Bottom half of a walking toy's body, used indoors. Datum (mm): x aft from the middle hips, y right, z up from the floor.
- Upper half: meets at z 19. Screw pilots 1.1, for 1.4 × 6 screws with 2.7 heads, at (−19.6, ±12.4), (±4.7, ±14.2), (18.7, ±11.2); dowels 1.5 × 3.8 at (−19.2, −8.7), (18.9, 8.0).
- Gearbox, lowered in: 12.1 wide; 6 mm motors at z 12.9, out to x ±22.4; 1.2 mm centre plate, its lower edge at z 8.2 (9.1 over the switch, which it holds down), with feet at x ±5.0 to 6.8, down to z 7.3.
- Six hips at x 0 and ±14.4, z 19: crank hub 5.4 at y 6.05 to 7.05; upright trunnion 2.0 × 6.5 at y 8.6; rocker 3.2 at y 14.3. Legs drop in 2.7 further out.
- Central switch 6.7 × 2.8 × 1.4, knob down, travel 1.5; its two 0.4 leads run aft under the rear motor.
- Screwdriver access at (9.3, 10.7), (−9.3, −10.7).
- Per hip: 14 N on the hub, any way; 21 N fore-and-aft on the trunnion.
- Underside above z 5.
- Air vents in the nose.
- 100,000 a year.

Switch, gearbox and legs enter from above and the joint lies on the hip axes, so each seat can be a half-hole open at z 19. That suits injection moulding in ABS with a straight pull and 0.7° of draft. Only the two slots in the nose need a slide.

The gear room is 12.3 mm wide at the joint, 0.1 mm clear of the gearbox on each side, with floor and end walls near 1 mm, and side walls of 0.95 mm amidships and 1.35 mm beside the motors. A chamfer at the joint guides the gearbox in. Slots through the floor take the plate's feet, a pocket takes the switch, and ribs stand behind the motors as stops.

The trunnion slots are 2.15 mm wide at the joint and narrow to 2.08 mm at the trunnion's end. They run out to y 13.05, because a leg's trunnion stands at y 11.3 when it drops in. Blocks and hoods close round each hip to carry the 21 N. The screws pass up through 3.5 mm pillars on the flanks, outside the gear room.

The model, in FreeCAD:

```python
"""Lower chassis."""

import math
import FreeCAD as App
import Part
from FreeCAD import Vector

WALL = 1.0
DRAFT = 0.7
CORNER_R = WALL / 2  # where the chassis's walls meet
PLAY = 0.1  # round a piece that is only trapped
FAR = 60  # beyond every piece
SEAM_Z = 19  # height of the hips, the cranks and the chassis seam
LEG_PITCH = 14.4
TRUNNION_D, TRUNNION_LENGTH, TRUNNION_LEAD, ROCKER_D = 2.0, 6.5, 0.4, 3.2
HIP_PLAY = 0.08  # at the ball, the trunnion, the rocker and the crank's hub
SLOT_Y, SLOT_DEEP, SLOT_ENTRY_Y = (7.1, 9.95), 3.8, 13.05  # the lower slot runs further out, so that the leg can be slid into its crank
SLOT_HALF = (TRUNNION_D + HIP_PLAY) / 2 + (TRUNNION_LENGTH / 2 - TRUNNION_LEAD) * math.tan(math.radians(DRAFT))  # at the seam
CHANNEL_Y, CHANNEL_HALF, CHANNEL_DEEP, CHANNEL_LEAD = (SLOT_Y[0], 12.0), 2.0, 2.15, 1.1
WINDOW_HALF = 2.3  # the window's floor and roof are the rocker's lands
HIP_HALF, HIP_Y, HIP_RISE = 3.2, 15.0, 2.55
HOOD_HALF, HOOD_RISE = 2.1, 4.7
MODULE = 0.3
STEP_TEETH = 8
SPUR_TEETH = 34
LEGS = [(-LEG_PITCH, 0), (0, 19), (LEG_PITCH, 0)]  # x, and the teeth by which the crank is set on: half a turn for the middle one
CLOSER = 0.03  # the crown's pin stands this much nearer to the spur gear's, against the play of the bores
CROWN_X = 5.9
ROW_Y = (4.4, 5.7)  # teeth of the cranks
CRANK_HUB_D = 5.4
CRANK_END_Y = 7.05
MOTOR_LENGTH = 12
MOTOR_X = 10.4
CARRIER_THICK = 1.2
CARRIER_FOOT = (5.0, 6.8)
KEEL_END, KEEL_HALF, KEEL_Z, KEEL_R = 24.3, 7.1, 7.2, 4.9
BULGE_START, BULGE_HALF, BULGE_Z, BULGE_R, END_R = 7, 7.5, 6.6, 5.3, 3.5
GEAR_ROOM_HALF, FLOOR_Z, GEAR_LEAD = 6.15, 8.15, 0.3
FLANK = [(-25.0, 3.5), (-24.2, 7.0), (-19.6, 12.6), (-4.7, 14.3), (4.7, 14.3), (16.8, 12.8), (20.6, 9.4), (20.6, 3.5)]
BELLY_Z = 14.3
VENT, VENT_Y, VENT_Z = (0.7, 1.4), 1.2, 11.6  # two slots in the nose
SIDE_ROOM = [(3.2, 7.1), (11.2, 7.1), (11.2, 12.3), (8.8, 12.7), (3.2, 11.5)]
NOSE_ROOM = [(-17.6, 7.1), (-17.6, 9.9), (-20.2, 9.9), (-22.7, 7.1)]
SCREWS = [(x, side * y) for x, y in ((-19.6, 12.4), (-4.7, 14.2), (4.7, 14.2), (18.7, 11.2)) for side in (-1, 1)]
LUG_D, LUG_Z, SCALLOP_D = 3.5, 15.9, 3.2
SCREW_HOLE_D = 1.6
DOWELS = [(-19.2, -8.7), (18.9, 8.0)]
DOWEL_D = 1.5
ABDOMEN_SCREWS = [(side * 9.3, side * 10.7) for side in (-1, 1)]
PEG_PLAY = 0.1
WELL_D = 3.2
SWITCH, SLIDER, SWITCH_TRAVEL, SWITCH_Z, SWITCH_BOSS = (6.7, 2.8, 1.4), (1.3, 1.1, 1.5), 1.5, 7.65, (8.8, 5.0)
GUTTER_X, GUTTER_Y, GUTTER_WIDE, GUTTER_Z = (9.5, 18.5), -2.4, 1.15, 8.7  # holds the switch's leads on the keel's floor, under the rear motor


def pitch_r(teeth):
    return MODULE * teeth / 2


SPUR_AT = (LEG_PITCH / 2, SEAM_Z)
MOTOR_Z = SEAM_Z - math.sqrt((pitch_r(STEP_TEETH) + pitch_r(SPUR_TEETH) - CLOSER) ** 2 - (SPUR_AT[0] - CROWN_X) ** 2)


def half_turn(shape):
    return shape.rotated(Vector(0, 0, 0), Vector(0, 0, 1), 180)


def post(d, z0, z1, places=((0, 0),), draft=DRAFT):
    """Round bosses or holes along z: d across at z0, narrowing by the draft toward z1."""
    height = abs(z1 - z0)
    way = Vector(0, 0, math.copysign(1, z1 - z0))
    if draft:
        end_r = d / 2 - height * math.tan(math.radians(draft))
        return [Part.makeCone(d / 2, end_r, height, Vector(x, y, z0), way) for x, y in places]
    return [Part.makeCylinder(d / 2, height, Vector(x, y, z0), way) for x, y in places]


def hole(d, z0, z1, places=((0, 0),), lead=0.15, draft=0):
    """Holes with a lead-in at the mouth, z0."""
    return post(d, z0, z1, places, draft) + post(d + 2 * lead, z0, z0 + math.copysign(1.5 * lead, z1 - z0), places, 45)


def prism(points, z0, z1, draft=DRAFT):
    """A convex, anticlockwise outline at z0, narrowing by the draft toward z1."""
    inset = abs(z1 - z0) * math.tan(math.radians(draft))
    near = [Vector(x, y, z0) for x, y in points]
    count = len(near)
    inward = []  # normal of the side that ends at each corner
    for i in range(count):
        side = near[i] - near[i - 1]
        inward.append(Vector(-side.y, side.x, 0).normalize())
    far = []
    for i in range(count):
        a, b = inward[i], inward[(i + 1) % count]
        far.append(near[i] + (a + b) * (inset / (1 + a.dot(b))) + Vector(0, 0, z1 - z0))
    outlines = [near + near[:1], far + far[:1]]
    for i in range(count):
        outlines.append([near[i - 1], near[i], far[i], far[i - 1], near[i - 1]])
    return Part.Solid(Part.Shell([Part.Face(Part.makePolygon(outline)) for outline in outlines]))


def block(x, y, z0, z1, draft=DRAFT):
    """A rib or pocket along z, between the pairs x and y at z0, narrowing by the draft toward z1."""
    (x0, x1), (y0, y1) = sorted(x), sorted(y)
    return prism([(x0, y0), (x1, y0), (x1, y1), (x0, y1)], z0, z1, draft)


def rounded_outline(length, width, r, y, z):
    arcs = []
    for i, (sx, sy) in enumerate(((1, 1), (-1, 1), (-1, -1), (1, -1))):
        centre = Vector(sx * (length / 2 - r), y + sy * (width / 2 - r), z)
        arcs.append(Part.makeCircle(r, centre, Vector(0, 0, 1), 90 * i, 90 * i + 90))
    edges = []
    for i, arc in enumerate(arcs):
        following = arcs[(i + 1) % 4]
        edges += [arc, Part.makeLine(arc.valueAt(arc.LastParameter), following.valueAt(following.FirstParameter))]
    return Part.Wire(edges)


def rounded_block(length, width, r, y, z0, z1, draft=DRAFT):
    """A block with round corners, centred on y, narrowing by the draft toward z1."""
    inset = abs(z1 - z0) * math.tan(math.radians(draft))
    return Part.makeLoft([
        rounded_outline(length, width, r, y, z0),
        rounded_outline(length - 2 * inset, width - 2 * inset, r - inset, y, z1),
    ], True, True)


def pocket(x, y, z0, z1, lead=0.3):
    """A straight pocket with a lead-in at the mouth, z0."""
    return [
        block(x, y, z0, z1, 0),
        block((min(x) - lead, max(x) + lead), (min(y) - lead, max(y) + lead), z0, z0 + math.copysign(1.2 * lead, z1 - z0), 45),
    ]


def both(half):
    return -half, half


def at_hips(part):
    right = [part.translated(Vector(x, 0, 0)) for x, _ in LEGS]
    return [half_turn(solid) for solid in right] + right


def leg_sockets(slot_end):
    """The six seats that the halves close round: the crank's bearing, the channel that funnels the trunnion into its slot, and the rocker's lands."""
    w, d, c = CHANNEL_HALF, CHANNEL_DEEP, CHANNEL_LEAD
    section = [(w, c - d), (w, d - c), (w - c, d), (c - w, d), (-w, d - c), (-w, c - d), (c - w, -d), (w - c, -d), (w, c - d)]
    outline = Part.makePolygon([Vector(x, CHANNEL_Y[1], SEAM_Z + z) for x, z in section])
    channel = Part.Face(outline).extrude(Vector(0, CHANNEL_Y[0] - CHANNEL_Y[1], 0))
    rocker_half = (ROCKER_D + HIP_PLAY) / 2
    pieces = [block(both(WINDOW_HALF), (CHANNEL_Y[1], HIP_Y + PLAY), SEAM_Z - rocker_half, SEAM_Z + rocker_half, 0)]
    for z in both(SLOT_DEEP):
        pieces.append(block(both(SLOT_HALF), (SLOT_Y[0], slot_end), SEAM_Z, SEAM_Z + z))
    pieces.append(Part.makeCylinder((CRANK_HUB_D + HIP_PLAY) / 2, CRANK_END_Y - ROW_Y[1], Vector(0, CRANK_END_Y + 0.2, SEAM_Z), Vector(0, -1, 0)))
    return at_hips(channel.fuse(pieces).removeSplitter())


def hip_blocks(way, slot_end):
    """They stand out of the flanks, round the legs, and a hood shuts each trunnion's slot; way is 1 for the upper half and -1 for the lower."""
    hip = rounded_block(2 * HIP_HALF, HIP_Y - SLOT_Y[1], 0.4, (SLOT_Y[1] + HIP_Y) / 2, SEAM_Z, SEAM_Z + way * HIP_RISE)
    hood = block(both(HOOD_HALF), (GEAR_ROOM_HALF + PLAY, slot_end + WALL), SEAM_Z, SEAM_Z + way * HOOD_RISE)
    return at_hips(hip.fuse(hood).removeSplitter())


def side_rooms():
    rooms = [prism(plan, SEAM_Z, BELLY_Z + WALL) for plan in (SIDE_ROOM, [(-x, y) for x, y in reversed(SIDE_ROOM)])]
    return rooms + [half_turn(room) for room in rooms] + [prism(NOSE_ROOM, SEAM_Z, BELLY_Z + WALL)]


def blended(shape, z):
    """The shape, standing out of a wide slab that reaches from the seam to z, with a fillet round its foot."""
    part = block(both(FAR), both(FAR), SEAM_Z, z, 0).fuse(shape).removeSplitter()
    foot = []
    for edge in part.Edges:
        centre = edge.CenterOfMass
        if abs(centre.z - z) < 0.01 and max(abs(centre.x), abs(centre.y)) < FAR - 1:
            foot.append(edge)
    return part.makeFillet(CORNER_R, foot)


def trough(x0, x1, half, bottom, r, end_r=0):
    """A drafted trough under the seam, with a round bottom; end_r rounds its end at x1."""
    part = block((x0, x1), both(half), SEAM_Z, bottom)
    part = part.makeFillet(r, [e for e in part.Edges if abs(e.CenterOfMass.z - bottom) < 0.01 and abs(e.CenterOfMass.y) > 1])
    if end_r:
        end = max(part.Faces, key=lambda face: face.CenterOfMass.x)
        part = part.makeFillet(end_r, [e for e in end.Edges if e.CenterOfMass.z < SEAM_Z - 1])
    return part


def lower_outside():
    bulge = trough(BULGE_START, KEEL_END, BULGE_HALF, BULGE_Z, BULGE_R, END_R)
    keel = [trough(-BULGE_START - 1, BULGE_START + 1, KEEL_HALF, KEEL_Z, KEEL_R), bulge, half_turn(bulge)]
    lengths = [blended(length, BELLY_Z) for length in keel]
    body = lengths[0].fuse(lengths[1:]).removeSplitter()
    flank_plan = [(x, -y) for x, y in FLANK] + FLANK[::-1]
    body = body.common(prism(flank_plan, SEAM_Z, BELLY_Z - CORNER_R, 2)).removeSplitter()
    body = body.fuse(keel).removeSplitter()
    body = body.fuse(hip_blocks(-1, SLOT_ENTRY_Y)).removeSplitter()
    boss_z = KEEL_Z + 0.2
    body = body.fuse(rounded_block(*SWITCH_BOSS, WALL, 0, boss_z, boss_z - (KEEL_Z + 0.1 - BULGE_Z), 20)).removeSplitter()
    body = body.fuse(post(LUG_D, SEAM_Z, LUG_Z, SCREWS)).removeSplitter()
    return body.cut(post(SCALLOP_D, BELLY_Z - 1, LUG_Z, SCREWS)).removeSplitter()


def gear_lead_in(way):
    """A chamfer along the gear room's walls, at the seam."""
    return block(both(FLANK[-1][0]), both(GEAR_ROOM_HALF + GEAR_LEAD), SEAM_Z, SEAM_Z + way * 1.2 * GEAR_LEAD, 45)


def vents():
    slots = []
    r = VENT[0] / 2
    low, high = (VENT_Z + z for z in both(VENT[1] / 2 - r))
    for y in both(VENT_Y):
        a, b = Vector(-KEEL_END, y - r, low), Vector(-KEEL_END, y + r, low)
        c, d = Vector(-KEEL_END, y + r, high), Vector(-KEEL_END, y - r, high)
        outline = Part.Wire([
            Part.Arc(a, Vector(-KEEL_END, y, low - r), b).toShape(),
            Part.LineSegment(b, c).toShape(),
            Part.Arc(c, Vector(-KEEL_END, y, high + r), d).toShape(),
            Part.LineSegment(d, a).toShape(),
        ])
        slots.append(Part.Face(outline).extrude(Vector(WALL + 2 * PLAY, 0, 0)))
    return slots


motor_tail, rib_z = MOTOR_X + MOTOR_LENGTH, BULGE_Z + WALL - PLAY
ribs = []
for way in (-1, 1):  # a stop behind each motor, and the gutter's sides
    ribs.append(block((way * (motor_tail + 2 * PLAY), way * KEEL_END), both(0.7), rib_z, MOTOR_Z - 1))
    ribs.append(block(GUTTER_X, (GUTTER_Y + way * GUTTER_WIDE / 2, GUTTER_Y + way * (GUTTER_WIDE / 2 + WALL)), rib_z, GUTTER_Z))

room = trough(-BULGE_START - 2, BULGE_START + 2, GEAR_ROOM_HALF, FLOOR_Z, KEEL_R - WALL)
motor_room = trough(BULGE_START + WALL, KEEL_END - WALL, GEAR_ROOM_HALF, BULGE_Z + WALL, KEEL_R - WALL + PLAY, END_R - WALL)
room = room.fuse([motor_room, half_turn(motor_room)]).removeSplitter()
room = room.cut(ribs)

chassis = lower_outside().cut(room).removeSplitter()
chassis = chassis.cut(side_rooms())
chassis = chassis.cut(leg_sockets(SLOT_ENTRY_Y) + vents()).removeSplitter()
chassis = chassis.cut(gear_lead_in(-1)).removeSplitter()
chassis = chassis.cut(hole(SCREW_HOLE_D + 0.05, SEAM_Z, LUG_Z, SCREWS, draft=DRAFT))
chassis = chassis.cut(hole(DOWEL_D + PEG_PLAY, SEAM_Z, BELLY_Z, DOWELS, lead=0.3, draft=DRAFT))
chassis = chassis.cut(post(WELL_D, BELLY_Z + WALL, BELLY_Z, ABDOMEN_SCREWS, 0))  # for the screwdriver
for way in (-1, 1):
    foot_x = way * (CARRIER_FOOT[0] - PLAY / 2), way * (CARRIER_FOOT[1] + PLAY / 2)
    chassis = chassis.cut(pocket(foot_x, both((CARRIER_THICK + PLAY) / 2), FLOOR_Z, BULGE_Z))
chassis = chassis.cut(pocket(both((SWITCH[0] + PLAY) / 2), both((SWITCH[1] + PLAY) / 2), FLOOR_Z, SWITCH_Z, lead=0.15))
chassis = chassis.cut(block(both((SLIDER[0] + SWITCH_TRAVEL) / 2 + 0.3), both(SLIDER[1] / 2 + 0.3), FLOOR_Z, BULGE_Z, 0))

result = chassis.removeSplitter()
Part.show(result)
```
